- Wipes hard floors under the tail of a mopping robot. The owner takes it off, washes it and puts it back.
- Datum: floor under the robot's centre; y rearward, z up, in mm.
- Tank above it: 240 wide, from y 44 to an arc of 163 radius. Its floor is at z 1.7 and turns up at 30° ahead of y 62.
- Robot's belly: ends at y 44, underside at z 10. Sills slide along it and must not catch this part's front edge.
- On the tank: two hook tapes, 50 × 16, at (±62, 122), and a hook strip, 228 × 12, across the slope.
- Water: two felt wicks, 8 across, at (±35, 75), ends at z 1.5.
- Dragged at 0.3 m/s over tiles and wood.
- 300,000 a year, one with each robot.

Bonded microfibre soaks up water, spreads it sideways from two small wicks and clings to hook tape without sewn loops. It is cut flat with a die, and its front hem is hot-pressed to the tank's slope so that it lies there without pulling.

It is 2 mm thick under a floor 1.7 mm up, so the tank squeezes it by 0.3 mm and all of it behind the slope wipes. The wicks press in by 0.5 mm, which keeps them in contact as the pile wears.

The outline is the tank's own: nothing hangs out to catch, and about 247 cm² of plan is used.

The front edge takes the most pull. The hem therefore runs 16.8 mm up the 30° slope, over the hook strip, and ends at z 10, just behind the belly's edge. A sill passes from belly to cloth without meeting a free edge.

The part in build123d (millimetres):

```python
"""Cloth."""

from math import cos, dist, radians, sin, sqrt, tan
from build123d import *

def polar(radius, angle, centre=(0, 0)):
    return (centre[0] + radius * cos(radians(angle)), centre[1] + radius * sin(radians(angle)))


DRAFT = 0.6
HEIGHT = 96.2
COVER_BACK_Y = 44
TANK_X = 120
TANK_R = 163
TANK_FRONT_Y = COVER_BACK_Y
CLOTH_T, MOP_RAMP, MOP_BEND_R, MOP_KNEE_Y = 2, 30, 10, 61.7  # the tank's floor squeezes the cloth by 0.3


def outline(points):
    """A closed profile; an entry of three points is an arc through them."""
    edges, ends = [], [(p[0], p[-1]) if isinstance(p, list) else (p, p) for p in points]
    for k, p in enumerate(points):
        if isinstance(p, list):
            edges.append(Edge.make_three_point_arc(*p))
        if dist(ends[k][1], ends[(k + 1) % len(points)][0]) > 1e-6:
            edges.append(Edge.make_line(ends[k][1], ends[(k + 1) % len(points)][0]))
    return Face(Wire(edges))


def prism(face, z0, z1, draft=DRAFT):
    """The face as drawn at z0, narrowing by the draft toward z1."""
    way = Vector(0, 0, abs(z1 - z0))
    solid = Solid.extrude_taper(face, way, draft) if draft else Solid.extrude(face, way)
    return Pos(0, 0, z0) * (solid if z1 > z0 else solid.mirror(Plane.XY))


def across(face, x0, x1, draft=0):
    """A face in (y, z), extruded along x."""
    return Plane.YZ * prism(face, x0, x1, draft)


def keep(solid):
    add(solid, mode=Mode.INTERSECT)


def tank_plan(inset):
    x, r = TANK_X - inset, TANK_R - inset
    return outline([(-x, TANK_FRONT_Y + inset), (x, TANK_FRONT_Y + inset), [(x, sqrt(r * r - x * x)), (0, r), (-x, sqrt(r * r - x * x))]])


MOP_BEND = (MOP_KNEE_Y + (MOP_BEND_R + CLOTH_T) * tan(radians(MOP_RAMP / 2)), MOP_BEND_R + CLOTH_T)  # the bend's centre, (y, z)
MOP_HEM = 16.8  # the cloth runs this far up the ramp, to end behind the bottom cover


def on_mop_ramp(up, way):
    """A point (y, z) this far above the cloth's underside, and this far up the ramp from the bend."""
    return polar(way, 180 - MOP_RAMP, polar(MOP_BEND[1] - up, 270 - MOP_RAMP, MOP_BEND))


with BuildPart() as part:
    bend = lambda up: [polar(MOP_BEND[1] - up, 270 - MOP_RAMP * part, MOP_BEND) for part in (1, 0.5, 0)]
    add(across(outline([on_mop_ramp(0, MOP_HEM), bend(0), (200, 0), (200, CLOTH_T), bend(CLOTH_T)[::-1], on_mop_ramp(CLOTH_T, MOP_HEM)]), -200, 200))
    keep(prism(tank_plan(0), 0, HEIGHT, 0))

result = part.part
```
